This piece covers the front of a tracked robot, holds its two lamps, and takes the knocks when the robot drives into a door frame at up to 1.9 m/s. One per robot, 150 a year, outdoors.

Datum: the camera's axis on the hull's flat front face. The face is 266 mm wide and, with its rounded edges, runs 41 mm up and 37 mm down from there. It has M4 threads at (±40, 0) and (±116, ±23).

The camera's 22 mm barrel stands 2.6 mm out of the face. The lamps sit at ±88 mm. Each has a body 45.6 x 21.6 mm and 7.5 mm deep, with a rim at its back 51.4 x 27.4 mm and 2 mm thick. The lamps have no screws of their own and must be replaceable from the front. Nothing may catch on clothing or cables.

The lamps' depth sets the thickness. 6061 plate of 9.53 mm stands 2 mm proud of their faces and 7 mm proud of the camera, so the panel meets the door frame first.

The outline, 262 x 70 mm, is laser-cut together with a 24 mm camera hole and two 46 x 22 mm lamp windows. From behind, a 52 x 28 mm recess 2 mm deep is milled round each window. It traps the lamp's rim against the hull, so the lamps need no fixings and come out once the panel is off.

Six countersunk M4 screws keep the front flush. All front edges have a 1 mm chamfer and the outline's corners are rounded at 5 mm, so little can catch. The top and bottom edges are each notched 5 mm deep in the middle.

The model, in build123d:

```python
"""Front panel."""

from collections import namedtuple
from build123d import *

PANEL_W = 262
PANEL_H = 70
PANEL_T = 9.53
PANEL_EDGE = 1
PANEL_WAIST = (38, 48, 5)  # half width at the bottom and at the mouth, depth
PANEL_SCREWS = [(side * 40, 0) for side in (1, -1)]
PANEL_CORNER_SCREWS = [(side * 116, z) for side in (1, -1) for z in (-23, 23)]  # flush and painted
LAMP_Y, LAMP_W, LAMP_H, LAMP_R = 88, 46, 22, 5
LAMP_RIM = 3
LAMP_RIM_T = 2
CAMERA_HOLE = 24
REAM = 0.2  # a reamed hole is drilled this much smaller
COARSE = {3: 0.5, 4: 0.7, 5: 0.8, 6: 1, 8: 1.25, 10: 1.5}  # ISO 261 pitches
CLEARANCE = {3: 3.4, 4: 4.5, 5: 5.5, 6: 6.6, 8: 9}  # ISO 273, medium
SUNK_HEAD = 2.24  # ISO 10642: head over thread
DOWN = (Align.CENTER, Align.CENTER, Align.MAX)
TOP = (0, 0, 1)


def level(points, z):
    return [(x, y, z) for x, y in points]


def facing(point, out):
    return Location(Plane(point, z_dir=out))


Holes = namedtuple("Holes", "points out d depth kind blind sink seat pitch", defaults=("drilled", False, 0, None, 0))


def cut_holes(*patterns):
    for holes in patterns:
        with Locations(*[facing(point, holes.out) for point in holes.points]):
            Cylinder(holes.d / 2, holes.depth, align=DOWN, mode=Mode.SUBTRACT)
            if holes.kind == "tapped" and holes.blind:
                pitch = holes.pitch or COARSE[holes.d]
                Cylinder((holes.d - pitch) / 2, holes.depth + 2 * pitch, align=DOWN, mode=Mode.SUBTRACT)
            if holes.kind == "reamed" and holes.blind:
                Cylinder((holes.d - REAM) / 2, holes.depth + 0.6, align=DOWN, mode=Mode.SUBTRACT)
            if holes.sink:
                Cone(holes.d / 2, holes.sink / 2, (holes.sink - holes.d) / 2, align=DOWN, mode=Mode.SUBTRACT)
            if holes.seat:
                Cylinder(holes.seat[0] / 2, holes.seat[1], align=DOWN, mode=Mode.SUBTRACT)


def clearance(points, out, size, depth, **more):
    return Holes(points, out, CLEARANCE[size], depth, **more)


def countersunk(points, out, size, depth):
    return clearance(points, out, size, depth, sink=SUNK_HEAD * size)


PANEL_HOLES = [countersunk(level(PANEL_SCREWS + PANEL_CORNER_SCREWS, PANEL_T), TOP, 4, PANEL_T)]


def lamp_outline(grow=0):
    with BuildSketch() as outline:
        RectangleRounded(LAMP_W + 2 * grow, LAMP_H + 2 * grow, LAMP_R + grow)
    return outline.sketch


def panel_outline():
    narrow, wide, deep = PANEL_WAIST
    with BuildSketch() as outline:
        Rectangle(PANEL_W, PANEL_H)
        with PolarLocations(PANEL_H / 2, 2, 90):
            Polygon((0, -wide), (0, wide), (-deep, narrow), (-deep, -narrow), align=None, mode=Mode.SUBTRACT)
        fillet(outline.vertices(), 5)
        Circle(CAMERA_HOLE / 2, mode=Mode.SUBTRACT)
        with GridLocations(2 * LAMP_Y, 0, 2, 1):
            add(lamp_outline(), mode=Mode.SUBTRACT)
    return outline.sketch


with BuildPart() as panel:
    extrude(panel_outline(), PANEL_T)
    chamfer(panel.edges().group_by(Axis.Z)[-1], PANEL_EDGE)
    with BuildSketch():  # the lamps' rims are caught behind the panel
        with GridLocations(2 * LAMP_Y, 0, 2, 1):
            add(lamp_outline(LAMP_RIM))
    extrude(amount=LAMP_RIM_T, mode=Mode.SUBTRACT)
    cut_holes(*PANEL_HOLES)

result = panel.part
```
